- Link of a parallelogram that keeps a palletizing robot's tool level.
- It joins two parallel pins, 1,240 mm apart, that stand on lugs facing the same way. Datum: the lugs' faces.
- On each pin: a lip seal 56 x 70 x 8, then two tapered roller bearings 45 x 75 x 20, from 16 to 56 mm. A cover with four M6 screws on a 94 circle presses on the bearings.
- Force along the rod: 3.4 kN with the payload at rest, about 10 kN in an emergency stop, either way.
- At mid-length a clip for a gripper hose needs two M8 threads, 36 mm apart, on the side away from the lugs. Seen from that side, their line is turned 60° anticlockwise from the rod's, so that the clip lies across the rod.
- Its length sets how level the tool stays.
- 60 per year, painted, in a dusty hall.

Two bearing housings on a long shank suit a sand casting. It is ductile iron from a split pattern that parts at mid-thickness, with 1.5° of draft. Both eyes are bored in one set-up, which fixes the 1,240 mm between them.

Each eye is about 112 mm across and 56 high. A 75 mm bore takes the bearings down to a shoulder, and below it a 70 mm bore takes the seal.

The shank is 74 x 44 mm. It is far stronger than needed: 10 kN on 2,700 mm² are 3.7 MPa. Its size comes from flowing smoothly into the eyes and from keeping the link stiff. A flute 30 mm wide and 12 deep along the face toward the lugs takes out some weight.

Two small cast pads near the eyes give the rod a firm rest while it is bored. A round seat at mid-length carries the hose clip.

CAD program (CadQuery, mm):

```python
"""Front rod."""

import math
import cadquery as cq

draft = 1.5
edge_break = 0.6
pitches = {6: 1, 8: 1.25}
tooling_d = 8  # holes by which large pieces are held for milling
forearm_length = 1240
bearing_outside, bearing_width = 75, 20
shoulder, eye, circle = 70, 112, 94
pivot_gap = 4
pivot_land = 16
front_rod_outline = [(0, -44), (160, -37), (1080, -37), (1240, -44), (1240, 44), (1080, 37), (160, 37), (0, 44)]
front_rod_t = 44
rod_edge = 13
rod_sweep = 220
front_rod_flute = (140, 15, 12)  # along its near face: from each eye, half width, depth
lean = math.tan(math.radians(draft))


def tap_drill(d, depth):
    """Diameter and full depth of the hole under a thread."""
    return round(d - pitches[d] - 0.01, 1), depth + 2 * pitches[d]


def drill_point(d):
    return d / 2 / math.tan(math.radians(59))


def blind_thread(d, depth):
    """A threaded hole with its tap drill, down from the origin."""
    core, deep = tap_drill(d, depth)
    return (
        cq.Workplane("XZ")
        .polyline([
            (0, 0), (d / 2, 0), (d / 2, -depth), (core / 2, -depth),
            (core / 2, -deep), (0, -deep - drill_point(core)),
        ])
        .close()
        .revolve(360, (0, 0, 0), (0, 1, 0))
        .val()
    )


def boss(d, z0, z1, parting, at=(0, 0)):
    """A round boss that is widest at the parting."""
    return (
        cq.Workplane("XZ")
        .polyline([
            (0, z0), (d / 2 - (parting - z0) * lean, z0), (d / 2, parting),
            (d / 2 - (z1 - parting) * lean, z1), (0, z1),
        ])
        .close()
        .revolve(360, (0, 0, 0), (0, 1, 0))
        .translate((*at, 0))
    )


eye_top = pivot_land + 2 * bearing_width + 4
rod_parting = (pivot_gap + eye_top) / 2
eyes = [(0, 0), (forearm_length, 0)]
hose_clip_z = rod_parting + front_rod_t / 2 + 2
pad_d, pad_z = 30, pivot_gap - 1.5  # cast pads on which a link rests while it is bored
front_rod_pads = [(100, 0), (forearm_length - 100, 0)]

# Shank
outline = (
    cq.Sketch()
    .polygon([*front_rod_outline, front_rod_outline[0]])
    .vertices(cq.selectors.BoxSelector((100, -50, -1), (forearm_length - 100, 50, 1)))
    .fillet(rod_sweep)
)
body = (
    cq.Workplane("XY", origin=(0, 0, rod_parting))
    .placeSketch(outline)
    .extrude(front_rod_t / 2, taper=draft)
    .faces(">Z")
    .edges()
    .filter(lambda e: 30 < e.Center().x < forearm_length - 30)
    .fillet(rod_edge)
    .mirror("XY", (0, 0, rod_parting), union=True)
)

# Eyes, pads and the seat of the hose clip
for at in eyes:
    body = body.union(boss(eye + 2, pivot_gap, eye_top, rod_parting, at))
for at in front_rod_pads:
    body = body.union(boss(pad_d, pad_z, rod_parting + 5, rod_parting, at))
hose_clip_seat = cq.Solid.makeCone(32, 30.375, 13, cq.Vector(forearm_length / 2, 0, hose_clip_z - 13))
body = body.union(cq.Workplane(obj=hose_clip_seat))

# Flute, with draft and a broken edge at its floor
start, r, depth = front_rod_flute
face = rod_parting - front_rod_t / 2
flute_lean = (depth + 1) * lean
span = forearm_length - 2 * start
flute = (
    cq.Workplane("XY", origin=(forearm_length / 2, 0, face - 1))
    .slot2D(span + 2 * r, 2 * r)
    .workplane(offset=depth - 3)
    .slot2D(span + 2 * (r - flute_lean), 2 * (r - flute_lean))
    .workplane(offset=4)
    .slot2D(span + 2 * (r - flute_lean - 4), 2 * (r - flute_lean - 4))
    .loft(ruled=True)
)
body = body.cut(flute)

# Bearing seats
bore = (
    cq.Workplane("XZ")
    .polyline([
        (0, pivot_gap - 1),
        (shoulder / 2, pivot_gap - 1),
        (shoulder / 2, pivot_land - edge_break),
        (shoulder / 2 + edge_break, pivot_land),
        (bearing_outside / 2, pivot_land),
        (bearing_outside / 2, eye_top - edge_break),
        (bearing_outside / 2 + edge_break + 0.5, eye_top + 0.5),
        (0, eye_top + 0.5),
    ])
    .close()
    .revolve(360, (0, 0, 0), (0, 1, 0))
)
cover_screw = blind_thread(6, 12)
for x, y in eyes:
    body = body.cut(bore.translate((x, y, 0)))
    body = body.cut(
        cq.Workplane("XY", origin=(x, y, eye_top))
        .polarArray(circle / 2, 45, 360, 4)
        .eachpoint(lambda loc: cover_screw.moved(loc), True)
    )

# Hose clip screws
clip_screw = blind_thread(8, 14)
body = body.cut(
    cq.Workplane("XY", origin=(forearm_length / 2, 0, hose_clip_z))
    .polarArray(18, 60, 360, 2)
    .eachpoint(lambda loc: clip_screw.moved(loc), True)
)

# Tooling holes
body = body.cut(
    cq.Workplane("XY")
    .pushPoints(front_rod_pads)
    .circle(tooling_d / 2)
    .extrude(eye_top)
)

result = body
```
